Design the fixed axle of a robot's hub-motor wheel, 600 a year, for wet floors. Positions run along the axle from the middle of the tyre, outboard positive. A carrier plate, 9 or 10 mm thick with its packing, has its outer face at -53 mm and a 16.25 mm hole with flats 14.15 mm apart; behind it come a 3 mm washer and an M16 × 1.5 nut 16 mm high.

A loose sleeve of 17 mm bore fills -53 to -22, then a 17 mm bore bearing to -12. The motor's stator has a 20 mm bore from -9 to 5 with a 6 mm keyway, and its cable leaves at about 0.5, opposite the key. A 0.5 mm wave washer and a 12 mm bore bearing fill 7 to 15.5. The cable must reach the inboard end, where a bush seals it in a 7 mm hole. The wheel brings up to 1 kN at the tyre's middle and 8 N m of motor torque.

Bending is worst at the plate's face: 1 kN × 53 mm = 53 N m. The 16 mm shank, less its flats and the 7 mm cable bore, has a section modulus of about 361 mm³, so it sees 147 MPa. Heat-treated 42CrMo4 takes that with room for knocks and for the nut's clamping.

The diameters step so that everything slides on from an end. A 22.5 mm collar from -12 to -9 is the main shoulder. The nut pulls plate, sleeve and bearing against it, and the 17 mm journal ends inside the sleeve so that the plate is truly clamped. Flats 14 mm apart hold the motor torque in the plate's hole.

The cable enters by a 6 mm slot under the stator, opposite the keyway. A shallow groove runs on from it to the outboard shoulder, since the stator goes on with its cable already attached. The piece is turned and drilled, then milled for flats, slot and keyway, and zinc plated.

The model, in CadQuery:

```python
"""Axle. Hollow for the motor's lead, which enters by the slot under the stator; a groove leads it there as the stator slides on"""

import cadquery as cq

BEARING_6001 = (12, 28, 8)
BEARING_6003 = (17, 35, 10)
OUTER_BEARING_Z, INNER_BEARING_Z, WAVE_T = 7.5, -22, 0.5
MOUNT_Z = -53  # outer face of the carrier plate
AXLE_END = -84
AXLE_BORE = 7
AXLE_FLATS = 14
AXLE_THREAD = 16
STATOR_SEAT, STATOR_IN, STATOR_OUT = 20, -9, 5
LEAD_SLOT, LEAD_SLOT_W = (-12, 5), 6
KEY, KEY_L, KEY_DEPTH, KEY_Z = 6, 12, 3.5, -2  # DIN 6885 A


def turned(profile):
    """The solid of a (radius, z) profile about z."""
    return cq.Workplane("XZ").polyline(profile).close().revolve(360, (0, 0, 0), (0, 1, 0))


COLLAR_R, COLLAR_Z, AXLE_TIP = 11.25, INNER_BEARING_Z + BEARING_6003[2], OUTER_BEARING_Z + BEARING_6001[2]
JOURNAL_R, FLATS_END = BEARING_6003[0] / 2 - 0.005, MOUNT_Z + 3
JOURNAL_END = MOUNT_Z + 1  # inside the sleeve: the carrier plate sits on the plain shank, and the nut clamps the whole stack
AXLE_INBOARD = [(AXLE_THREAD / 2 - 1, AXLE_END), (AXLE_THREAD / 2, AXLE_END + 1), (AXLE_THREAD / 2, JOURNAL_END),
                (JOURNAL_R, JOURNAL_END + 0.5), (JOURNAL_R, COLLAR_Z), (COLLAR_R, COLLAR_Z)]
TIP_R, WAVE_Z = BEARING_6001[0] / 2 - 0.005, OUTER_BEARING_Z - WAVE_T  # g6: the inner ring slides, and the wave washer preloads it
BOND_R = STATOR_SEAT / 2 - 0.02  # play for retaining compound
AXLE_OUTBOARD = [(TIP_R - 0.4, AXLE_TIP), (TIP_R, AXLE_TIP - 0.8), (TIP_R, WAVE_Z), (8.5, WAVE_Z), (8.5, STATOR_OUT + 1),
                 (BOND_R - 0.5, STATOR_OUT + 1), (BOND_R, STATOR_OUT), (BOND_R, STATOR_IN), (COLLAR_R, STATOR_IN)]
AXLE_BORE_END, LEAD_GROOVE_R = LEAD_SLOT[1] - AXLE_BORE, 6.2

bore = turned([(0, AXLE_END), (AXLE_BORE / 2, AXLE_END), (AXLE_BORE / 2, AXLE_BORE_END), (0, AXLE_BORE_END + 1.27)])
flats = (
    cq.Workplane("XY", origin=(0, 0, AXLE_END))
    .rarray(1, COLLAR_R + AXLE_FLATS / 2, 1, 2)
    .rect(2 * COLLAR_R, COLLAR_R - AXLE_FLATS / 2)
    .extrude(FLATS_END - AXLE_END)
)
lead_slot = (
    cq.Workplane("XZ")
    .center(0, sum(LEAD_SLOT) / 2)
    .slot2D(LEAD_SLOT[1] - LEAD_SLOT[0], LEAD_SLOT_W, 90)
    .extrude(-2 * COLLAR_R)
)
lead_groove = cq.Workplane("XY", origin=(0, LEAD_GROOVE_R, 0)).box(
    LEAD_SLOT_W, COLLAR_R - LEAD_GROOVE_R, WAVE_Z, centered=(True, False, False)
)
keyway = (
    cq.Workplane("XZ")
    .workplane(offset=STATOR_SEAT / 2 - KEY_DEPTH)
    .center(0, KEY_Z)
    .slot2D(KEY_L, KEY, 90)
    .extrude(KEY)
)

axle = (
    turned([(0, AXLE_END), *AXLE_INBOARD, *AXLE_OUTBOARD[::-1], (0, AXLE_TIP)])
    .cut(bore)
    .cut(flats)
    .cut(lead_slot)
    .cut(lead_groove)
    .cut(keyway)
)

result = axle
```
